Cover the rear end of a robot's shoulder motor and the wires that leave it.

Datum: the motor's axis on the turret's milled land, x rearward, y up, z outward. The motor is 130 mm square up to z = 15, then 83 mm square up to z = 46. Its plugs point down from the end section, and one of them carries 220 V. Their wires go back into the turret through a Ø56 hole at (92, −83).

The land is a Ø205 disc with a tail, whose corners lie at (−40, −55), (30, −139), (140, −139), (152, −105) and (85, 20). M5 threads are at (72, 60), (−32, 88), (−94, 0), (−60, −72), (51, −132) and (117, −132). A gasket keeps the cover 0.8 mm off the land.

IP54, waterborne overspray, wiping and knocks from workpieces. 400 a year.

This is a deep, odd-shaped shell that must take knocks. At 400 a year a sand casting in A356 needs only a pattern, and the wall is thick enough to hold a flat sealing edge.

The cap is a Ø200 drum, 55 mm high, joined to a tail over the cable hole. The roof is 4 mm thick, so the inside stands 51.8 mm off the land and clears the motor by almost 6. The walls are 5 mm, with about 2° of draft.

The screws sit inside the outline. Solid columns stand round them, and grooves open outward down to a 7 mm flange. A key reaches the M5 heads from outside, short screws suffice, and the inside stays closed to paint. The heads bear on Ø10 spot faces, 1 mm deep, which leave 6 mm under them.

Only the joint face is milled, from 2 mm of stock. The casting is then drilled and painted, with the spot faces masked. They must stay bare: the gasket insulates the cap, so only its screws can earth it to the turret if a 220 V wire chafes inside. That path is to be measured on each arm.

The part in build123d (millimetres):

```python
"""Shoulder cap. z = 0 is its joint face, 0.8 outward of the land; x and y are as in the brief."""

import math
from collections import namedtuple
from functools import cache
from build123d import *

SHOULDER_OUT, SHOULDER_UP = 170, 457
PITCH = {3: 0.5, 4: 0.7, 5: 0.8, 6: 1, 8: 1.25, 10: 1.5, 14: 2}
CLEAR = {3: 3.4, 4: 4.5, 5: 5.5, 6: 6.6, 8: 9, 10: 11, 14: 15}
COVER_STOCK = 2
DRILL_POINT = 140
Holes = namedtuple("Holes", "seat points d depth pitch through", defaults=(0, True))
NOTCH_RUN = 14
WAYS = {"+x": ((1, 0, 0), (0, 1, 0)), "-x": ((-1, 0, 0), (0, -1, 0)), "+y": ((0, 1, 0), (-1, 0, 0)),
        "-y": ((0, -1, 0), (1, 0, 0)), "+z": ((0, 0, 1), (1, 0, 0)), "-z": ((0, 0, -1), (1, 0, 0))}


def seat(way, x=0, y=0, z=0):
    return Plane((x, y, z), x_dir=WAYS[way][1], z_dir=WAYS[way][0])


def polar(radius, angle):
    return radius * math.cos(math.radians(angle)), radius * math.sin(math.radians(angle))


def pair(span, x=0, y=0):
    return [(x - span / 2, y), (x + span / 2, y)]


def tapped(on, points, d, depth, through=False, pitch=None):
    return Holes(on, points, d, depth, pitch or PITCH[d], through)


def clearance(taps, thickness):
    """The plain holes of a piece that lies on these threads, in that piece's own frame."""
    return Holes(Plane.XY.offset(thickness), taps.points, CLEAR[taps.d], thickness)


def spot_faces(holes, d, height):
    """Flat seats for the heads over these holes."""
    return Holes(holes.seat.offset(height), holes.points, d, height, 0, False)


def drill_depth(holes):
    return holes.depth + 3 * holes.pitch


DRUM_END = 97
COVER_WALL = 4
J2_AXIS = seat("+y", SHOULDER_OUT, 0, SHOULDER_UP)
CAP_LAND = J2_AXIS.offset(DRUM_END)
CAP_R, CAP_HIGH, CAP_FLANGE = 100, 55, 6
CAP_TAIL = [(-40, -55), (30, -139), (140, -139), (152, -105), (85, 20)]  # over the cable window
CAP_GROOVES = (40, 110, 180, 230, 270, 270)  # the ways in which they open
CAP_TAPS = tapped(CAP_LAND, [polar(94, a) for a in CAP_GROOVES[:4]] + pair(66, 84, -132), 5, 12)
CAP_HOLES = clearance(CAP_TAPS, CAP_FLANGE)
CAP_SPOTS = spot_faces(CAP_HOLES, 10, 1)


def spin(points, on=Plane.XY, mode=Mode.ADD):
    """Revolves a half section, given as radius and height, about the seat's normal."""
    section = Face(Wire.make_polygon([on.from_local_coords((r, 0, z)) for r, z in points]))
    revolve(section, Axis(on.origin, on.z_dir), mode=mode)


def pad(outline, low, high, on=Plane.XY, mode=Mode.ADD, taper=0):
    extrude(on.offset(low) * outline, amount=high - low, dir=on.z_dir, taper=taper, mode=mode)


def notch(*notches):
    for on, radius, angle, depth, wide in notches:
        pad(egg(polar(radius + wide / 2, angle), wide / 2, polar(radius + NOTCH_RUN, angle), wide / 2), -depth, 0.5, on, Mode.SUBTRACT)


def drill(*sets):
    """Plain and tapped holes; a blind thread has its pilot hole and drill point below it."""
    for holes in sets:
        r, core = holes.d / 2, (holes.d - holes.pitch) / 2
        section = [(0, 0.5), (r, 0.5), (r, -holes.depth), (0, -holes.depth)]
        if holes.pitch and not holes.through:
            tip = drill_depth(holes) + core / math.tan(math.radians(DRILL_POINT / 2))
            section[3:] = [(core, -holes.depth), (core, -drill_depth(holes)), (0, -tip)]
        tool = Solid.revolve(Face(Wire.make_polygon([(x, 0, z) for x, z in section])), 360, Axis.Z)
        add([holes.seat.location * Pos(x, y) * tool for x, y in holes.points], mode=Mode.SUBTRACT)


def polygon(points, radius=0):
    with BuildSketch(mode=Mode.PRIVATE) as outline:
        Polygon(*points, align=None)
        if radius:
            fillet(outline.vertices(), radius)
    return outline.face()


def inset(outline, by):
    return Face(outline.outer_wire().offset_2d(-by))


def egg(big, big_r, small, small_r, less=0):
    """Two circles and their common tangents."""
    a, b = Vector(big), Vector(small)
    way = math.degrees(math.atan2((b - a).Y, (b - a).X))
    spread = math.degrees(math.acos((big_r - small_r) / (b - a).length))
    p = [a + Vector(polar(big_r - less, way + t)) for t in (spread, 180, -spread)]
    q = [b + Vector(polar(small_r - less, way + t)) for t in (-spread, 0, spread)]
    return Face(Wire([Edge.make_three_point_arc(*p), Edge.make_line(p[2], q[0]), Edge.make_three_point_arc(*q), Edge.make_line(q[2], p[0])]))


def blend(sections, on=Plane.XY, mode=Mode.ADD, ruled=False):
    """Lofts through outlines, each at its height over the seat."""
    add(Solid.make_loft([(on.offset(height) * outline).outer_wire() for height, outline in sections], ruled), mode=mode)


def faced_cover(casting, *holes, notches=()):
    with BuildPart() as cover:
        add(casting)
        split(bisect_by=Plane.XY)
        drill(*holes)
        notch(*notches)
    return cover.part


@cache
def shoulder_cap_casting():
    tail = polygon(CAP_TAIL, 14)
    with BuildPart() as cap:
        spin([(0, -COVER_STOCK), (CAP_R, -COVER_STOCK), (CAP_R - 2, CAP_HIGH - 3), (CAP_R - 5, CAP_HIGH), (0, CAP_HIGH)])
        blend([(-COVER_STOCK, tail), (CAP_HIGH, inset(tail, 2))], ruled=True)
        with BuildPart(mode=Mode.SUBTRACT):
            spin([(0, -COVER_STOCK), (CAP_R - 5, -COVER_STOCK), (CAP_R - 7, CAP_HIGH - COVER_WALL), (0, CAP_HIGH - COVER_WALL)])
            blend([(-COVER_STOCK, inset(tail, 5)), (CAP_HIGH - COVER_WALL, inset(tail, 7))], ruled=True)
            for x, y in CAP_TAPS.points:
                spin([(0, -COVER_STOCK), (10.5, -COVER_STOCK), (12.5, CAP_HIGH), (0, CAP_HIGH)], seat("+z", x, y), Mode.SUBTRACT)
        for (x, y), angle in zip(CAP_TAPS.points, CAP_GROOVES):  # grooves down to the screws
            blend([(z, egg((0, 0), r, polar(15, angle), r)) for z, r in ((CAP_FLANGE + 1, 6), (CAP_HIGH + 1, 7))], seat("+z", x, y), Mode.SUBTRACT, True)
    return cap.part


result = faced_cover(shoulder_cap_casting(), CAP_HOLES, CAP_SPOTS)
```
